- Right side of a benchtop chiller's cabinet: it lets warm air out and carries a lifting handle. x is from the middle, y forward from the rear, z above the bench, in mm.
- Rear wall: outer face y 1, M4 threads x 112, z 122 and 341. Front wall: outer face y 484.75, threads x 112, z 122 and 270.
- Floor's rim: outer face x 121.25. Top cover: side face x 123, lower edge z 410; its rear tab reaches x 104.
- Handle: snaps into a 92 × 31 opening centred at y 398, z 361. Its barbs sit 1.3 behind its rim. It lifts with 150 N.
- Rear ports at x 93.5, z 170 and 77: 26 mm noses, with 8 mm screw heads on a 30 mm square.
- The fan blows rearward from y 349, and draws filtered air from the front. Most electrics sit above z 283.
- Drips and 12 mm fingers stay out.
- 2,000 a year.

The handle's barbs set the sheet. They leave 1.3 mm, which takes 1 mm steel with powder coat on both sides but not 1.5 mm. The panel is turret-punched, louvred, bent and coated.

- There are 51 louvres, in three columns of 17. They end at y 316, behind the fan; openings ahead of it would let in unfiltered air. The top three rows air the electrics.
- Each louvre opens downward, so drips run over it. Its hood stands out 4 mm, which leaves a 3 mm gap, too narrow for a finger.
- The handle's 150 N bears on the opening's upper edge: 150 / (92 × 1) = 1.6 MPa.
- Both ends turn in to x 105, to lap the walls and take their screws. At the rear this is 1 mm clear of the cover's tab, and scallops clear the port noses and screw heads.
- A 10.5 mm flange stiffens the top edge, which nothing else holds. It ends 1 mm below the cover.

The part in CadQuery (millimetres):

```python
"""Right panel."""

import cadquery as cq

HALF_W = 123
LENGTH = 486
FLOOR_Z = 24
SKIN = 1
LIP = 16
M4_CLEAR = 4.5
SEAM_Z = 410
SEAM_GAP = 1
RETURN_X = 105
LOUVRE_L, LOUVRE_W, LOUVRE_H = 85, 12, 4
LOUVRE_FIRST, LOUVRE_PITCH, LOUVRE_COUNT = (87.5, 66.5), (93, 16.6), (3, 17)
HANDLE_Z = 361
HANDLE_Y = 398
HANDLE_HOLE = (92, 31)
PORTS = [(93.5, 170), (93.5, 77)]
FLANGE_PITCH = 30

SIDE_SCREWS = [(112, 122), (112, 341)]
FRONT_SCREWS = [(112, 122), (112, 270)]
PORT_SCREWS = [(x + i * FLANGE_PITCH / 2, z + j * FLANGE_PITCH / 2) for x, z in PORTS for i in (-1, 1) for j in (-1, 1)]


def block(low, high):
    """A box between two corners."""
    size = [b - a for a, b in zip(low, high)]
    return cq.Workplane("XY", origin=low).box(*size, centered=False)


def rounds(y, points, d):
    """Round holes through the skin whose front face is at y."""
    return cq.Workplane("XZ", origin=(0, y, 0)).pushPoints(points).circle(d / 2).extrude(SKIN)


def side_blank():
    """A side panel before its louvres."""
    x, top = HALF_W - SKIN / 2, SEAM_Z - SEAM_GAP - SKIN / 2
    wall_top = top - 1.5 * SKIN

    panel = block((RETURN_X, 0, FLOOR_Z), (HALF_W, LENGTH, wall_top)).edges("|Z and >X").fillet(2 * SKIN)
    panel = panel.cut(
        block((RETURN_X, SKIN, FLOOR_Z), (HALF_W - SKIN, LENGTH - SKIN, wall_top)).edges("|Z and >X").fillet(SKIN)
    )

    lip = block((x - 10, 3, top - LIP), (HALF_W, LENGTH - 3, top + SKIN / 2)).edges("|Y and >X and >Z").fillet(2 * SKIN)
    lip = lip.cut(
        block((x - 10, 3, top - LIP), (HALF_W - SKIN, LENGTH - 3, top - SKIN / 2)).edges("|Y and >X and >Z").fillet(SKIN)
    )

    handle = cq.Workplane("YZ", origin=(HALF_W - SKIN, HANDLE_Y, HANDLE_Z)).rect(*HANDLE_HOLE).extrude(SKIN)
    return (
        panel.union(lip)
        .cut(handle)
        .cut(rounds(SKIN, SIDE_SCREWS, M4_CLEAR))
        .cut(rounds(LENGTH, FRONT_SCREWS, M4_CLEAR))
        .cut(rounds(SKIN, PORTS, 28))  # scallops round the ports and their screws
        .cut(rounds(SKIN, PORT_SCREWS, 11))
    )


def louvre():
    """A hood with flat slopes, in its own axes: x runs along the panel, y up and z outward. It opens toward -y, so downward"""
    a, b = LOUVRE_L / 2, LOUVRE_W / 2
    ends = (
        cq.Workplane("XZ")
        .polyline([(-a, -SKIN), (a, -SKIN), (a, 0), (a - LOUVRE_H, LOUVRE_H), (LOUVRE_H - a, LOUVRE_H), (-a, 0)])
        .close()
        .extrude(b, both=True)
    )
    solid = (
        cq.Workplane("YZ")
        .polyline([(-b, -SKIN), (b, -SKIN), (b, 0), (-b, LOUVRE_H)])
        .close()
        .extrude(a, both=True)
        .intersect(ends)
    )
    return solid.cut(solid.translate((0, 0, -SKIN)))


blank, hood = side_blank(), louvre()
places = [(LOUVRE_FIRST[0] + i * LOUVRE_PITCH[0], LOUVRE_FIRST[1] + j * LOUVRE_PITCH[1])
          for i in range(LOUVRE_COUNT[0]) for j in range(LOUVRE_COUNT[1])]
flank = cq.Workplane("YZ", origin=(HALF_W, 0, 0))
slots = flank.pushPoints(places).rect(LOUVRE_L, LOUVRE_W).extrude(2 * SKIN, both=True)
hoods = flank.pushPoints(places).eachpoint(lambda at: hood.val().moved(at), True)

result = blank.cut(slots).union(hoods)
```
